The robot's fixed head needs a removable face. Measure from the neck's axis at the height of the camera's centre: x sideways, y back, z up.

- A flat bracket stands behind the face, its front at y −42. It has two 3.4 mm holes at x ±22, z +40, open to a driver from behind.
- A depth camera on that bracket, 90 wide and 25 high, reaches forward to y −67.
- It looks through a separate tinted window, 88 × 32, centred at z 0, 2 mm thick and curved like the face. The window is glued in flush.
- The skull closes the rest of the head in the same smooth skin. Its front opening is 100 wide at z −90, 117 at z +4 and 133 from z +64. At the crown, and at the bottom beside the neck, it ends at y −1.4.
- The fixed neck, an oval, rises through the head's floor to z −79. At the floor, z −91, it is 79 wide and reaches forward to y −40.

Stay behind y −95 and between z −95 and +105. People may push the face by hand. Indoor use; 100 a year, without hard moulds.

The face is a curved skin with long bosses behind it, and 100 a year don't carry a mould. I have it sintered in PA12 and painted black, with a 2 mm wall.

Its edge follows the skull's opening with a seam of 0.6 to 0.7 mm, also across the crown and beside the neck, where it ends at y −2. Its floor is cut out round the neck, 1.2 mm clear in front. The window's opening is 88.6 × 32.6, which leaves the pane 0.3 mm all round for glue. Sintering holds this width to about ±0.3 mm, and paint takes a little more. With only 0.1 mm all round, an opening of 88.2 could come out at 87.9 before paint, and the 88 mm pane wouldn't go in; this one is still 88.3 at its narrowest, which leaves 0.3 mm across for the paint and a thin line of glue. The equal thickness lets the pane lie flush.

Two 9 mm bosses run from the skin back to the bracket at y −42. Each has a 4 mm hole, 7 deep, for a heat-set M3 insert, with 2.5 mm of wall round it. The screws come through the bracket from behind, so none shows in the face. The bosses end within the wall's thickness and leave the outer surface untouched.

The part in build123d (millimetres):

```python
"""Visor. x and y are the brief's; the camera's centre, the brief's z 0, lies at z 735 here."""

import math
from bisect import bisect
from dataclasses import dataclass
from functools import cache
from itertools import accumulate
from build123d import *

WALL = 2


def centred(rows):
    return [(z, -half, half, front, back, n, 0) for z, half, front, back, n in rows]


HEAD_ROWS = centred([(644, 46, -62, 48, 2.3), (662, 57, -78, 58, 2.5), (710, 67, -89, 75, 2.6), (765, 73, -90, 85, 2.6), (792, 70, -84, 80, 2.5),
                     (814, 56, -67, 65, 2.3), (828, 35, -43, 42, 2.1), (835, 8, -10, 10, 2)])
FACE_EDGE = [(48, 630, 0), (58, 740, 200), (66, 800, 100), (66, 850, 0)]
PITCH = {2: 0.4, 2.5: 0.45, 3: 0.5, 4: 0.7, 5: 0.8, 6: 1, 8: 1.25}
CORE = {2: 1.6, 2.5: 2.05, 3: 2.5, 4: 3.3, 5: 4.2, 6: 5, 8: 6.8}
CLEAR = {2: 2.2, 2.5: 2.9, 3: 3.4, 4: 4.5, 5: 5.5, 6: 6.6, 8: 9}
LEAD_IN = 0.5  # chamfer on every seat, pilot and pin
BRACKET_Y = -38
BRACKET_T = 4
CAMERA_Z = 735
WINDOW = (88, 32)  # clear of each lens's 87 x 58 degrees
FACE_SCREWS = [(-22, 775), (22, 775)]


def section(x, y0, y1, z0, z1, n, mid, slope):
    """The outline across X at x: y0 to y1 wide at height mid, z0 to z1 high. n: 2 an ellipse, 3 full, 6 nearly square; (above, below) if they differ. Both halves lean in from mid by slope, the draft."""
    y, half, edges = (y0 + y1) / 2, (y1 - y0) / 2, []
    for high, power in zip((z1 - mid, z0 - mid), n if isinstance(n, tuple) else (n, n)):
        if abs(high) < 1e-6:
            edges.append(Edge.make_line((x, y1, mid), (x, y0, mid)))
            continue
        lean = min(slope * abs(high), 0.6 * half)
        turns = [k * math.pi / 400 for k in range(401)]
        rise = [abs(math.sin(t)) ** (2 / power) if 0 < k < 400 else 0 for k, t in enumerate(turns)]
        fine = [Vector(x, y + (half - lean * r) * math.copysign(abs(math.cos(t)) ** (2 / power), math.cos(t)), mid + high * r) for t, r in zip(turns, rise)]
        run = [0, *accumulate((b - a).length for a, b in zip(fine, fine[1:]))]
        spots = [(bisect(run, s := run[-1] * k / 12) - 1, s) for k in range(1, 12)]
        points = [fine[0], *(fine[i] + (fine[i + 1] - fine[i]) * ((s - run[i]) / (run[i + 1] - run[i])) for i, s in spots), fine[-1]]
        ways = [Vector(0, -lean, way * high).normalized() * (run[-1] / 12) for way in (1, -1)]
        edges.append(Edge.make_spline(points, ways, parameters=list(range(13)), scale=False))
    return Wire(edges)


def even(rows):
    """Rows at even steps, on curves that pass through the given ones and never overshoot them: a loft through uneven sections bulges."""
    flat = [(*r[:5], *(r[5] if isinstance(r[5], tuple) else (r[5], r[5])), r[6]) for r in rows]
    steps = [math.hypot(b[0] - a[0], max(abs(v - u) for u, v in zip(a[1:5], b[1:5]))) for a, b in zip(flat, flat[1:])]
    rates = [[(v - u) / h for u, v in zip(a, b)] for a, b, h in zip(flat, flat[1:], steps)]
    slopes = [rates[0], *([2 * p * q / (p + q) if p * q > 0 else 0 for p, q in zip(a, b)] for a, b in zip(rates, rates[1:])), rates[-1]]
    out, count = [], min(max(round(sum(steps) / 15), 20), 40)
    for i in range(count):
        s, k = i * sum(steps) / (count - 1), 0
        while k < len(steps) - 1 and s > steps[k]:
            s, k = s - steps[k], k + 1
        t, h = s / steps[k], steps[k]
        r = [(1 + 2 * t) * (1 - t) ** 2 * a + t * (1 - t) ** 2 * h * p + t * t * (3 - 2 * t) * b + t * t * (t - 1) * h * q for a, b, p, q in zip(flat[k], flat[k + 1], slopes[k], slopes[k + 1])]
        out.append((*r[:5], (r[5], r[6]), r[7]))
    return out


UPRIGHT = Plane((0, 0, 0), x_dir=(0, 0, 1), z_dir=(0, 1, 0))


def skin(rows, wall=0.0, ends=(-1, 1), at=UPRIGHT, draft=0.0):
    """A smooth solid through rows. With wall: the room inside it, whose two ends are shifted by ends (outward to leave them open)."""
    if wall:
        near = [(rows[max(k - 1, 0)], rows[min(k + 1, len(rows) - 1)]) for k in range(len(rows))]
        inset = [[wall * min(math.hypot(1, (b[i] - a[i]) / (b[0] - a[0])), 2.6) * (1 if i % 2 else -1) for i in range(1, 5)] for a, b in near]
        rows = [[r[0], *(v if v == r[6] else v + d for v, d in zip(r[1:5], by)), *r[5:]] for r, by in zip(rows, inset)]
        rows[0][0] += ends[0]
        rows[-1][0] += ends[1]
    return Solid.make_loft([at * section(*r, math.tan(math.radians(draft))) for r in even(rows)])


@dataclass(frozen=True)
class HoleNote:
    """One line of a piece's hole table."""
    kind: str
    at: tuple
    out: tuple
    d: float
    depth: float
    through: bool


HOLE_TABLE = []


def on(axis, level, points):
    """Points of a face square to an axis, from their other two coordinates."""
    return [{"x": (level, a, b), "y": (a, level, b), "z": (a, b, level)}[axis] for a, b in points]


def facing(points, out):
    return [Plane(p, z_dir=out).location for p in points]


X, Y, Z = Vector(1, 0, 0), Vector(0, 1, 0), Vector(0, 0, 1)


def holes(kind, points, out, d, depth, through=False):
    """Holes from a face that looks along out. kind: drill, flat (counterbore), plunge (with an end mill), sink (countersink for thread d), tap, ream, locate (reamed, with a lead-in) or bore."""
    if not points:
        return
    HOLE_TABLE.extend(HoleNote(kind, tuple(p), tuple(out), d, depth, through) for p in points)
    profile = [(d / 2, 0), (d / 2, -depth)]
    if kind == "tap" and not through:
        profile += [(CORE[d] / 2, -depth), (CORE[d] / 2, -depth - 2 * PITCH[d])]
    elif kind == "sink":
        profile = [(1.12 * d + 0.03, 0), (CLEAR[d] / 2, CLEAR[d] / 2 - 1.12 * d - 0.03), (CLEAR[d] / 2, -depth)]
    elif kind in ("locate", "bore"):
        profile = [(d / 2 + LEAD_IN, 0), (d / 2, -LEAD_IN), (d / 2, -depth)]
    cutter = Solid.revolve(half_section([(0, 0), *profile, (0, profile[-1][1])]), 360, Axis.Z)
    with Locations(*facing(points, out)):
        add(cutter, mode=Mode.SUBTRACT)


def half_section(profile):
    """The face in XZ through (radius, z) corners; a third number chamfers that corner."""
    points = []
    for before, corner, after in zip(profile[-1:] + profile, profile, profile[1:] + profile[:1]):
        here = Vector(corner[0], 0, corner[1])
        ways = [(Vector(p[0], 0, p[1]) - here).normalized() for p in (before, after)]
        points += [here + way * corner[2] for way in ways] if len(corner) > 2 else [here]
    return Face(Wire.make_polygon(points))


def outline(corners):
    """A sketch through (x, y, corner radius)."""
    with BuildSketch(mode=Mode.PRIVATE) as sketch:
        area = sum(a[0] * b[1] - b[0] * a[1] for a, b in zip(corners, corners[1:] + corners[:1]))
        Polygon(*[c[:2] for c in corners][::1 if area > 0 else -1], align=None)
        for x, y, radius in corners:
            if radius:
                fillet(sketch.vertices().sort_by_distance((x, y, 0))[0], radius)
    return sketch.sketch


def both_sides(half):
    return half + [(-x, y, r) for x, y, r in half[::-1] if x]


def disc(d, centre=(0, 0)):
    return Face(Wire.make_circle(d / 2, Plane((*centre, 0))))


def oblong(a0, a1, b0, b1, radius=0.0):
    return outline([(a0, b0, radius), (a1, b0, radius), (a1, b1, radius), (a0, b1, radius)])


def prism(sketch, axis, start, end, mode=Mode.ADD):
    """Extrudes a sketch along an axis; the sketch's coordinates are the other two, in their order."""
    plane, way = {"x": (Plane.YZ.offset(start), X), "y": (Plane.XZ.offset(-start), Y), "z": (Plane.XY.offset(start), Z)}[axis]
    return extrude(plane * sketch, amount=end - start, dir=way, mode=mode)


def cut(sketch, axis, start, end):
    prism(sketch, axis, start, end, Mode.SUBTRACT)


def boss_in(body, axis, at, d, start, end):
    """A round boss that ends inside a shell's wall; body is the skin at half the wall."""
    add(prism(disc(d, at), axis, start, end, Mode.PRIVATE) & body)


def panel(half, grown=0.0):
    """A front outline from its left half, moved outward and down by grown."""
    return outline(both_sides([(x + grown, z - grown, r) for x, z, r in half]))


@cache
def head_shell():
    with BuildPart() as head:
        add(skin(HEAD_ROWS))
        add(skin(HEAD_ROWS, WALL, (WALL, -WALL)), mode=Mode.SUBTRACT)
        with BuildSketch(Plane.XY.offset(HEAD_ROWS[0][0])):
            with Locations((0, 1)):
                Ellipse(41, 42)
        extrude(amount=5, mode=Mode.SUBTRACT)
    return head.part


def camera_window(grown=0.0):
    return oblong(-WINDOW[0] / 2 - grown, WINDOW[0] / 2 + grown, CAMERA_Z - WINDOW[1] / 2 - grown, CAMERA_Z + WINDOW[1] / 2 + grown)


with BuildPart() as face:
    add(head_shell())
    prism(panel(FACE_EDGE), "y", -120, -2, Mode.INTERSECT)
    cut(camera_window(0.3), "y", -120, 0)  # room for glue, though sintering and paint may narrow the opening
    for at in FACE_SCREWS:
        boss_in(skin(HEAD_ROWS, WALL / 2, (1, -1)), "y", at, 9, -120, BRACKET_Y - BRACKET_T)
    holes("flat", on("y", BRACKET_Y - BRACKET_T, FACE_SCREWS), Y, 4, 7)

result = face.part
```
